This is the lower half of the greased gearbox in a small floor robot. Positions are from the robot's centre on the floor, y forward, z up, in mm.

- Motor along x: axis y 85, z 32.55; can 20.1 across, 15.1 over flats, 25 long; front face x −7.2; nose 6.15 across; rear boss 9.9.
- Steering turret: its neck turns about (0, 76). It is 4.2 across at z 22.6 and tapers to 4.0 at its top, z 31.1. The wheels pull it with 1.6 N at the floor. Its share of the robot's weight comes up through a nylon washer, 9 across and 0.8 thick, between its shoulder at z 22.6 and this part. Its flange, radius 20.3, turns below with its top at z 21.2.
- Brush spindles, 6.4 across, at (±58, 62).
- Three fixed idler pins, 2 × 10, at (27.2, 75.4), (−10.3, 61.8) and (−34.2, 59.0), lower ends at z 22.6. Gears start at z 25.5: 44.8 across on the first pin, 25.6 on the other two and on the spindles. The gear on the turret's axis turns round the neck's bearing, with a hollow 6.9 across that ends at z 31.3.
- Chassis posts, tops at z 23.4: (0, 37.5), (0, 103.4), (±76.6, 59). Its round turret well, radius 22.1 outside, ends at z 18.8.
- A removable cover closes it at z 30.3.
- Everything stays within 108 of the centre.
- 200,000 a year.

One piece should hold every shaft position, so that gear centres don't depend on assembly. At this volume that means an ABS moulding: an open tray with a 1.6 mm floor and 1.5 mm walls.

The turret's neck gets a tube 7.6 mm long. The pull loads its upper end with 1.6 × 23.4 / 7.6 = 4.9 N. The bore is 4.14 at the top and drafts to 4.3 at the mouth.

Idler pins press into 1.98 mm holes, 2.9 deep, in bosses that go through the floor. Spindles run in 6.6 mm bores. A ring below the floor fits round the chassis's well and centres the turret in it.

The motor lies on the floor, in two saddles. A fork holds its nose, and a wall 0.15 mm behind the can stops it sliding back. Four ears take the chassis screws, and five bosses the cover's.

The model, in FreeCAD:

```python
"""Gear case."""

import math
import FreeCAD as App
import Part
from FreeCAD import Vector

WALL = 1.6
DRAFT = 1.0
FINE_DRAFT = 0.6
PLAY = 0.2
FINE_PLAY = 0.14
PIN_GRIP = 0.02
SHAFT_D = 2.0
PILOT_D = 1.9
CLEAR_D = 2.7
BOSS_D = 4.8
HEIGHT = 51.0
BRUSH_X = 58.0
BRUSH_Y = 62.0
SPINDLE_D = 6.4
TURRET_Y = 76.0
NECK_D = 4.0
NECK_TOP = 31.0
TUBE_D = 6.3
TURRET_WELL_R, TURRET_WELL_Z = 20.5, 17.2  # inside radius and height of the chassis's turret well; its wall comes on top, and the turret's flange clears that by 1.0, of which the neck's play in the tube takes 0.45
WORM_M = 0.5
WORM_D = 6.0
WORM_WHEEL_TEETH = 24
TRAIN_M, MAIN_TEETH, SMALL_TEETH, LARGE_TEETH, SPINDLE_TEETH = 0.8, 14, 30, 54, 30
FIRST_IDLER_ANGLE = 234
GEAR_Z = 25.5
IDLER_PIN_Z = 22.6
CASE_Z, CASE_FLOOR, CASE_TOP, CASE_WALL = 23.4, 25.0, 30.3, 1.5
CASE_HALF, CASE_REAR, CASE_FRONT, CASE_CORNER, BULGE_R = 73.2, 41.0, 78.0, 14.0, 24.7
CASE_SCREWS = [(-47, 44), (8, 44), (46, 44), (12, 97), (-43, 75)]
CASE_MOUNTS = [(0, 37.5), (0, 103.4), (76.6, 59), (-76.6, 59)]
MOTOR_D = 20.1
MOTOR_FLATS = 15.1
MOTOR_L = 25.0
MOTOR_FACE_X = -7.2
NOSE_D = 6.15
TAIL_D = 9.9
MOTOR_SHAFT_L = 38.0
MOTOR_SHAFT_OUT = 9.4
MOTOR_Y, MOTOR_Z = TURRET_Y + (WORM_M * WORM_WHEEL_TEETH + WORM_D) / 2, CASE_FLOOR + MOTOR_FLATS / 2
MOTOR_ROOM_X = MOTOR_FACE_X + MOTOR_SHAFT_OUT - MOTOR_SHAFT_L - 0.8


def polar(r, angle, centre=(0, 0)):
    return (centre[0] + r * math.cos(math.radians(angle)), centre[1] + r * math.sin(math.radians(angle)))


def bearing(a, b):
    return math.degrees(math.atan2(b[1] - a[1], b[0] - a[0]))


def centres(teeth_a, teeth_b):
    return TRAIN_M * (teeth_a + teeth_b) / 2


def idler_between(a, reach_a, b, reach_b):
    """The place, to the left of the line from a to b, of a wheel that meshes with both."""
    span = math.dist(a, b)
    return polar(reach_a, bearing(a, b) + math.degrees(math.acos((span**2 + reach_a**2 - reach_b**2) / (2 * span * reach_a))), a)


TURRET_AT = (0, TURRET_Y)
RIGHT_AT = (BRUSH_X, BRUSH_Y)
LEFT_AT = (-BRUSH_X, BRUSH_Y)
LARGE_AT = idler_between(TURRET_AT, centres(MAIN_TEETH, LARGE_TEETH), RIGHT_AT, centres(LARGE_TEETH, SPINDLE_TEETH))
FIRST_AT = polar(centres(MAIN_TEETH, SMALL_TEETH), FIRST_IDLER_ANGLE, TURRET_AT)
SECOND_AT = idler_between(FIRST_AT, centres(SMALL_TEETH, SMALL_TEETH), LEFT_AT, centres(SMALL_TEETH, SPINDLE_TEETH))
IDLERS = [LARGE_AT, FIRST_AT, SECOND_AT]


def placed(shape, places):
    """A copy of the shape at each place (x, y)."""
    return [shape.translated(Vector(x, y, 0)) for x, y in places]


def turned(*corners):
    """A solid of revolution about Z through corners (r, z)."""
    points = [Vector(r, 0, z) for r, z in corners]
    section = Part.Face(Part.makePolygon(points + points[:1]))
    return section.revolve(Vector(0, 0, 0), Vector(0, 0, 1), 360)


def post(d, root, tip, angle=FINE_DRAFT, lead=0.0):
    """A drafted boss or core pin, d across at its tip, which has a chamfer of lead."""
    spread, way = abs(tip - root) * math.tan(math.radians(angle)), math.copysign(1, tip - root)
    end = [(d / 2, tip - way * lead), (d / 2 - lead, tip)] if lead else [(d / 2, tip)]
    return turned((0, root), (d / 2 + spread, root), *end, (0, tip))


def bore(d, mouth, floor, angle=0.0, lead=0.3):
    """A cored hole, d across at its mouth, which has a lead-in."""
    way, taper = math.copysign(1, floor - mouth), abs(floor - mouth) * math.tan(math.radians(angle))
    return turned((0, mouth), (d / 2 + lead, mouth), (d / 2, mouth + way * lead), (d / 2 - taper, floor), (0, floor))


def panel(x0, x1, y0, y1, z, radii=None):
    """A rectangular wire at height z; radii go counterclockwise from the corner (x1, y1)."""
    if not radii:
        return Part.makePolygon([Vector(x, y, z) for x, y in [(x1, y1), (x0, y1), (x0, y0), (x1, y0), (x1, y1)]])
    a, b, c, d = radii
    arcs = [
        Part.makeCircle(a, Vector(x1 - a, y1 - a, z), Vector(0, 0, 1), 0, 90),
        Part.makeCircle(b, Vector(x0 + b, y1 - b, z), Vector(0, 0, 1), 90, 180),
        Part.makeCircle(c, Vector(x0 + c, y0 + c, z), Vector(0, 0, 1), 180, 270),
        Part.makeCircle(d, Vector(x1 - d, y0 + d, z), Vector(0, 0, 1), 270, 360),
    ]
    edges = []
    for arc, following in zip(arcs, arcs[1:] + arcs[:1]):
        start, end = arc.valueAt(arc.LastParameter), following.valueAt(following.FirstParameter)
        edges += [arc, Part.LineSegment(start, end).toShape()]
    return Part.Wire(edges)


def block(x0, x1, y0, y1, root, tip, radii=None, angle=DRAFT):
    """The panel at height root, narrowing by the draft toward height tip."""
    inset = abs(tip - root) * math.tan(math.radians(angle))
    tip_radii = [r - inset for r in radii] if radii else None
    return Part.makeLoft([
        panel(x0, x1, y0, y1, root, radii),
        panel(x0 + inset, x1 - inset, y0 + inset, y1 - inset, tip, tip_radii),
    ], True, True)


def case_block(root, tip, grow=0.0):
    """The case's outline as a drafted solid: the long body, and the motor room that runs into the bulge round the large idler."""
    body = block(-CASE_HALF - grow, CASE_HALF + grow, CASE_REAR - grow, CASE_FRONT + grow, root, tip, [CASE_CORNER + grow] * 4)
    room = block(
        MOTOR_ROOM_X - CASE_WALL - 0.3 - grow, LARGE_AT[0] + BULGE_R + grow,
        CASE_REAR + 5, LARGE_AT[1] + BULGE_R + grow,
        root, tip, [BULGE_R + grow, 3, 3, 3],
    )
    return body.fuse(room).removeSplitter()


def ear(at):
    """A mounting ear, which reaches from its screw into the case's floor."""
    inward = Vector(*polar(1, bearing(at, (0, at[1] if at[0] else BRUSH_Y))), 0)
    out = Vector(at[0], at[1], CASE_Z)
    into = out + inward * 5
    r = 6.4 / 2
    side = Vector(-inward.y, inward.x, 0) * r
    outline = Part.Wire([
        Part.LineSegment(out + side, into + side).toShape(),
        Part.Arc(into + side, into + inward * r, into - side).toShape(),
        Part.LineSegment(into - side, out - side).toShape(),
        Part.Arc(out - side, out - inward * r, out + side).toShape(),
    ])
    return Part.Face(outline).extrude(Vector(0, 0, CASE_FLOOR - CASE_Z))


def motor_mount():
    """The motor's two saddles, the stop behind it, and the fork for its nose."""
    blocks = [block(x - 0.6, x + 0.6, -MOTOR_D / 2 - 1.6, MOTOR_D / 2 + 4, CASE_FLOOR, CASE_TOP) for x in (-13, -18)]
    blocks.append(block(-MOTOR_L - 1.35, -MOTOR_L - 0.15, -MOTOR_D / 2 + 2, MOTOR_D / 2 + 4, CASE_FLOOR, CASE_TOP))
    blocks.append(block(0, 1.4, -4.8, 9, CASE_FLOOR, MOTOR_Z))
    along = Vector(1, 0, 0)
    motor = Part.makeCylinder(MOTOR_D / 2 + 0.05, MOTOR_L, Vector(-MOTOR_L, 0, MOTOR_Z), along)
    nose = Part.makeCylinder(NOSE_D / 2 + 0.03, 2, Vector(0, 0, MOTOR_Z), along)
    tail = Part.makeCylinder(TAIL_D / 2 + PLAY, 2, Vector(-MOTOR_L - 2, 0, MOTOR_Z), along)
    solids = []
    for solid, tool in zip(blocks, (motor, motor, tail, nose)):
        solids += solid.cut(tool).Solids
    return [s.translated(Vector(MOTOR_FACE_X, MOTOR_Y, 0)) for s in solids]


def make_gear_case():
    case = case_block(CASE_Z, CASE_TOP).cut(case_block(CASE_TOP, CASE_FLOOR, -CASE_WALL))
    added = [ear(at) for at in CASE_MOUNTS]  # mounting ears
    holes = []

    # pilot ring over the chassis's turret well, and the tube in which the turret's neck swivels
    ring = TURRET_WELL_R + WALL + 0.15
    added += placed(turned((ring - 0.05, CASE_Z), (ring + 1.3, CASE_Z), (ring + 1.2, TURRET_WELL_Z - 0.5), (ring + 0.4, TURRET_WELL_Z - 0.5), (ring + 0.05, TURRET_WELL_Z)), [TURRET_AT])
    added += placed(post(TUBE_D, CASE_FLOOR, NECK_TOP, lead=0.2), [TURRET_AT])
    holes += placed(bore(NECK_D + FINE_PLAY + 2 * (NECK_TOP - CASE_Z) * math.tan(math.radians(FINE_DRAFT)), CASE_Z, NECK_TOP, FINE_DRAFT), [TURRET_AT])

    # seats of the idlers' pins
    added += placed(post(BOSS_D, CASE_Z, IDLER_PIN_Z - 0.9), IDLERS)
    added += placed(post(BOSS_D, CASE_FLOOR, GEAR_Z), IDLERS)
    holes += placed(bore(SHAFT_D - PIN_GRIP, GEAR_Z, IDLER_PIN_Z), IDLERS)

    # bearings of the brush spindles
    added += placed(post(SPINDLE_D + 3, CASE_FLOOR, GEAR_Z), [RIGHT_AT, LEFT_AT])
    holes += placed(bore(SPINDLE_D + PLAY, GEAR_Z, CASE_Z), [RIGHT_AT, LEFT_AT])

    added += placed(post(BOSS_D, CASE_FLOOR, CASE_TOP), CASE_SCREWS)
    holes += placed(bore(PILOT_D, CASE_TOP, CASE_Z, FINE_DRAFT), CASE_SCREWS)
    holes += placed(Part.makeCylinder(CLEAR_D / 2, HEIGHT), CASE_MOUNTS)

    added += motor_mount()
    case = case.multiFuse(added).removeSplitter()
    return case.cut(holes).removeSplitter()


result = make_gear_case()
Part.show(result)
```
